In a servo motor the front ball bearing sits in a bored flange, against a lip. This part holds it there from behind.

- Bearing: 62 outside. Only the outer ring may be touched, outside 54 diameter. It stands 0.3 proud of the flange's rear face.
- Flange: three M4 threads at 43 radius, 120 degrees apart, open to the rear.
- Thrust: 343 N rearward, from the shaft through the bearing.
- Room: 5 mm behind the bearing's face, then the winding's resin. Nothing may stand out into the last millimetre. Outside, a 120 mm bore.
- A 38 mm shaft shoulder turns inside it.
- Fitted before the shaft goes in; 12,000 a year.

A flat ring does this, blanked from 4 mm S355 and then drilled and countersunk in a jig. At 4 mm it leaves the last millimetre in front of the resin free, and countersunk screws keep their heads inside that thickness.

The 55 mm bore keeps it on the bearing's outer ring and well clear of the turning shoulder. Because the ring stands 0.3 proud, the screws pull the plate onto the bearing and not onto the flange, so the bearing is always clamped to its lip. The thrust is 114 N a screw on a lever of about 14 mm, or 1.6 N m, which is little for this plate.

The outside is 99 mm. That leaves 2 mm of steel beyond the 9 mm countersinks. The countersinks also centre the ring, so it needs no spigot.

The part in CadQuery (millimetres):

```python
"""Bearing retainer. Screwed to the flange before the shaft goes in; its countersinks centre it."""

import cadquery as cq

CLEAR = {2: 2.4, 3: 3.4, 4: 4.5, 6: 6.6}
SUNK_HEAD = 9  # ISO 10642 M4
CLAMP_R = 43
CLAMP_ANGLE = 30
RETAINER_T = 4
RETAINER_D = 99
BEARING_LIP = 55


def ring(inside, outside, length):
    return cq.Workplane("XY").circle(outside / 2).circle(inside / 2).extrude(length)


result = (
    ring(BEARING_LIP, RETAINER_D, RETAINER_T)
    .faces(">Z")
    .workplane(origin=(0, 0, RETAINER_T))
    .polarArray(CLAMP_R, CLAMP_ANGLE, 360, 3)
    .cskHole(CLEAR[4], SUNK_HEAD, 90)
)
```
